- A rubber safety strip runs round the bottom edge of a mobile robot and stops it on contact. This piece gives the strip something firm to stick to.
- The strip's back is 8 mm high, from 30 to 38 mm above the floor. It needs support over its full height.
- Behind is a steel floor plate, only 5 mm thick, from 30 to 35 mm. Its outline is 1,100 x 720 mm, with corners cut by 72 mm and rounded to 4 mm.
- Two identical pieces go round, the second turned by half a turn.
- The strip's leads enter at the front end, 100 mm to one side of the centre line, and at the rear end, 100 mm to the other. Each needs an 8 mm gap.
- A bump can press with 2.4 kN, the wheels' peak thrust.
- Wet floors and dirt. 600 pieces a year.

The plate's edge is 3 mm lower than the strip, so its top would peel. A flat bar of 8 x 4 mm in S235, stood on edge and welded to the plate, gives the full height.

I bend the bar the easy way, over its 4 mm side, with four bends of 45 degrees. The inside radius is 4 mm, the same as the plate's corners, so it lies close all round and the weld has no gaps to fill. A laser-cut ring would need 8 mm plate and waste nearly all of it.

Each half runs from one lead to the other, about 1.74 m. The ends stop 4 mm short of each lead's centre, which makes the 8 mm gap.

Only the top 3 mm of the bar stands free. If a bump spreads over 100 mm, this part takes 2,400 x 3 / 8 = 900 N at 1.5 mm: 1,350 / (100 x 4² / 6) = 5 MPa.

The model, in CadQuery:

```python
"""Strip rail. One of two halves, welded round the floor plate. It backs the switch strip over its whole height and length.
z = 0 is its underside, 30 mm above the floor. The front is at -x, the near side at -y."""

import math
import cadquery as cq

HALF_L, HALF_W, CORNER = 550, 360, 72
EDGE, STRIP_LEAD = 8, 100  # section of the switch strip, and where its lead leaves
STRIP_RAIL, STRIP_RAIL_R, LEAD_GAP = 4, 4, 8  # the flat bar behind it, its inside radius, and the gap for the lead


def plan(inset=0):
    """The base's outline, counter-clockwise from the far front corner."""
    x, y, c = HALF_L - inset, HALF_W - inset, CORNER - inset * (2 - math.sqrt(2))
    front = [(c - x, y), (-x, y - c), (-x, c - y), (c - x, -y)]
    return front + [(-a, -b) for a, b in front]


def strip_rail_line(inset):
    """From the front lead's gap round the near side to the rear one."""
    return [(inset - HALF_L, -STRIP_LEAD - LEAD_GAP / 2), *plan(inset)[2:6], (HALF_L - inset, STRIP_LEAD - LEAD_GAP / 2)]


outside, inside = strip_rail_line(-STRIP_RAIL), strip_rail_line(0)
rail = cq.Workplane("XY").polyline(outside + inside[::-1]).close().extrude(EDGE)

# the bends
for line, radius in ((outside, STRIP_RAIL_R + STRIP_RAIL), (inside, STRIP_RAIL_R)):
    for x, y in line[1:-1]:
        rail = rail.edges(cq.selectors.NearestToPointSelector((x, y, EDGE / 2))).fillet(radius)

result = rail
```
